Three 9.5 mm balls roll between two ramp plates in a parking brake, and something must keep them 120° apart, on a 9.5 mm radius from the axis. The plates' faces are 4 mm apart at rest and 5.5 mm at full stroke, while the balls travel 20° round the axis. All this happens in a round cavity 32 mm across, filled with brake fluid. The plates' tracks guide the balls and carry all the thrust, so this part sees only the small forces of spacing. It is needed 20,000 times a year.

With no thrust to carry, a flat blank will do: 1.5 mm DC01 sheet, pierced and blanked in one stroke of a compound die, then tumbled to take off the burrs. Brake fluid keeps it from rusting.

It floats between the plates, with 2.5 mm to spare at the tightest. The 31.7 mm outside diameter leaves 0.15 mm all round in the cavity, which is all the centring it needs.

Each pocket is 9.7 mm across, so the ball turns freely. A closed pocket would leave a strip only 1.5 mm wide outside the ball, so I open it to the rim through a 7 mm mouth. That is narrower than the ball, which therefore can't leave sideways. Corners are rounded by 0.8 mm, and there is a 4.5 mm hole in the middle.

The model, in FreeCAD:

```python
"""Ball cage."""

import FreeCAD as App
import Part
from FreeCAD import Vector

CAVITY_D = 32
BALL_D = 9.5
BALL_R = 9.5
BALLS = 3
CAGE_T, CAGE_HOLE, CAGE_MOUTH = 1.5, 4.5, 7
SLIDE_PLAY = 0.3


cage = Part.makeCylinder(CAVITY_D / 2 - SLIDE_PLAY / 2, CAGE_T)

# ball pockets
pocket = Part.makeCylinder(BALL_D / 2 + 0.1, CAGE_T, Vector(BALL_R, 0, 0))
# mouths, open to the rim
mouth = Part.makeBox(BALL_D, CAGE_MOUTH, CAGE_T, Vector(BALL_R, -CAGE_MOUTH / 2, 0))
opening = pocket.fuse(mouth)

for i in range(BALLS):
    cage = cage.cut(opening.rotated(Vector(0, 0, 0), Vector(0, 0, 1), i * 360 / BALLS))
cage = cage.removeSplitter()

upright = [e for e in cage.Edges if e.BoundBox.ZLength > CAGE_T / 2]
cage = cage.makeFillet(0.8, upright)

result = cage.cut(Part.makeCylinder(CAGE_HOLE / 2, CAGE_T))
Part.show(result)
```
